Push button for a child's wired handset, two per toy, 100,000 a year. Datum: the handset's middle plane and the button's axis, z out toward the thumb.

The case has a round hole of 16.2 mm. Its inner face is at z 5.2 and its outer rim at z 7.5. The button must not come out through the hole.

Beneath it, a return spring of 12.2 mm outside stands on z 1. It should be 7.1 mm long when released, pushing with about 2 N. Fixed stops, 12.7 to 15.4 mm in diameter, end at z 2.2 and should halt the button after 2 mm.

On the axis lies a bronze spring leaf whose top is at about z 0.1 when released. The button has to push it down at its middle only, starting almost at once. Even fully pressed, the button should be felt above the rim. Expect hard thumbs and falls.

The two stops fix the skirt. A flange 18.5 mm across and 1 mm thick lies under the case's inner face and keeps the button in. Its underside is at z 4.2, so it lands on the stops after exactly 2 mm. A hard thumb therefore loads the case and not the contact leaf.

The cap is 15.8 mm across, with 0.2 mm of play all round. Its top is at z 10, which leaves it 0.5 mm above the rim when fully pressed.

Inside, the roof is at z 8.1, which gives the spring its 7.1 mm. The 1.4 mm skirt leaves a bore of 12.8 to 13 mm that guides the spring without gripping it. A slim stem, 2.4 mm tapering to 2 mm, goes down through the spring to z 0.25. It starts about 0.15 mm above the leaf and touches only its middle.

It is moulded in ABS for falls, parted under the flange, so the visible cap carries no parting line.

The model, in FreeCAD:

```python
"""Button."""

import math
import FreeCAD as App
import Part
from FreeCAD import Vector

CASE_WALL = 1.8
CASE_H = 7  # half its thickness
BUTTON_D = 15.8
BUTTON_TOP = 10
LEAF_T = 0.2
LEAF_Z = -2
LEAF_BEND = -16.5
LEAF_LEAN = 4
STEM_GAP = 0.9  # the preloaded leaf bows up into 0.75 of it; the button makes contact after 1.2 of its travel, at 3.8 N
leaf_top = lambda x: LEAF_Z + LEAF_T + (x - LEAF_BEND) * math.tan(math.radians(LEAF_LEAN))
BUTTON_ROOF = BUTTON_TOP - 1.9


def outline(points):
    """A polygon of (radius, height) points; a third number gives a corner its own radius."""
    spots = [Vector(p[0], 0, p[1]) for p in points]
    corners = []
    for i, p in enumerate(points):
        spot = spots[i]
        if len(p) < 3:
            corners.append([spot])
            continue
        back = (spots[i - 1] - spot).normalize()
        ahead = (spots[(i + 1) % len(spots)] - spot).normalize()
        half = back.getAngle(ahead) / 2
        reach = p[2] / math.tan(half)
        middle = spot + (back + ahead).normalize() * (p[2] / math.sin(half) - p[2])
        corners.append([spot + back * reach, middle, spot + ahead * reach])
    edges = []
    for i, corner in enumerate(corners):
        edges.append(Part.LineSegment(corners[i - 1][-1], corner[0]).toShape())
        if len(corner) == 3:
            edges.append(Part.Arc(*corner).toShape())
    return Part.Face(Part.Wire(edges))


def turned(profile):
    """Revolves a profile of (radius, place along the axis)."""
    return outline(profile).revolve(Vector(0, 0, 0), Vector(0, 0, 1), 360)


CASE_FLOOR = CASE_H - CASE_WALL

r, under = BUTTON_D / 2, CASE_FLOOR - 1
button = turned([(0, BUTTON_TOP), (r - 0.1, BUTTON_TOP - 0.3, 1.2), (r, CASE_FLOOR), (r + 1.3, CASE_FLOOR), (r + 1.35, under), (r - 1.4, under), (r - 1.5, BUTTON_ROOF),
                 (1.2, BUTTON_ROOF), (1, leaf_top(0) + STEM_GAP, 0.6), (0, leaf_top(0) + STEM_GAP)])

result = button
Part.show(result)
```
